Each channel of a 96-channel air-displacement pipettor needs a piston that displaces 200 µL in 15.9 mm of travel and then moves 2.5 mm further, so 28,800 are used a year. It hangs in a 4.2 mm hole in a 5 mm plate, under a 2 mm foam pad (150 kPa when squeezed by 30%) in a pocket 2.9 mm high, and must float sideways without lifting off the plate against 0.1 N of seal drag. Measured down from the plate's upper face with the plate at rest, a greased rubber lip, 3 mm in bore when free, ends at about 34 mm, and the floor of the 4.5 mm chamber lies at 57.2 mm; calibration can raise the rest position by 0.8 mm.

The dose fixes the diameter: √(4 x 200 / (π x 15.9)) = 4.0 mm. That leaves 0.25 mm all round in the chamber, so within the channel only the lip touches the piston.

The length is caught between two limits. At 38 mm the end stops 0.8 mm above the chamber floor after the full 18.4 mm. At rest about 3 mm of full diameter still stands below the lip, enough for the 0.8 mm of calibration.

The head is 6 mm wide and 1.5 mm high. It squeezes the pad from 2 to 1.4 mm, so the foam holds it down with 0.15 x 28.3 = 4.2 N, far above the seal's drag. The end tapers to 3.2 mm over 1 mm, to open the lip gently. Left sharp, its rim would be 0.2 mm wider than the free lip and could nick it on the way in. The rim is therefore rounded by 0.3 mm, which brings the flat end down to 2.8 mm, so the lip meets only a smooth curve.

At 28,800 a year, heading from wire wastes far less than turning down 6 mm bar. The head takes 3.4 mm of wire, under one diameter, so it upsets easily. The shank is then ground for the seal. 304 heads well and needs only passivating.

The part in build123d (millimetres):

```python
"""Piston."""

from build123d import *

PISTON_D = 4
PISTON_L = 38
PISTON_HEAD = (6, 1.5)


def outline(*corners):
    """A polygon; a third number rounds that corner."""
    Polygon(*[corner[:2] for corner in corners], align=None)
    for u, v, radius in (corner for corner in corners if len(corner) == 3):
        fillet(vertices().sort_by_distance((u, v, 0))[0], radius)


def turned(*corners):
    """A half section of (radius, z) corners, revolved."""
    with BuildPart() as part:
        with BuildSketch(Plane.XZ):
            outline(*corners)
        revolve(axis=Axis.Z)
    return part.part


r, head_r, head_h = PISTON_D / 2, PISTON_HEAD[0] / 2, PISTON_HEAD[1]

# The end's rim is rounded, so that it does not nick the seal's lip.
result = turned((0, -PISTON_L), (r - 0.4, -PISTON_L, 0.3), (r, 1 - PISTON_L), (r, 0), (head_r, 0), (head_r, head_h), (0, head_h))
```
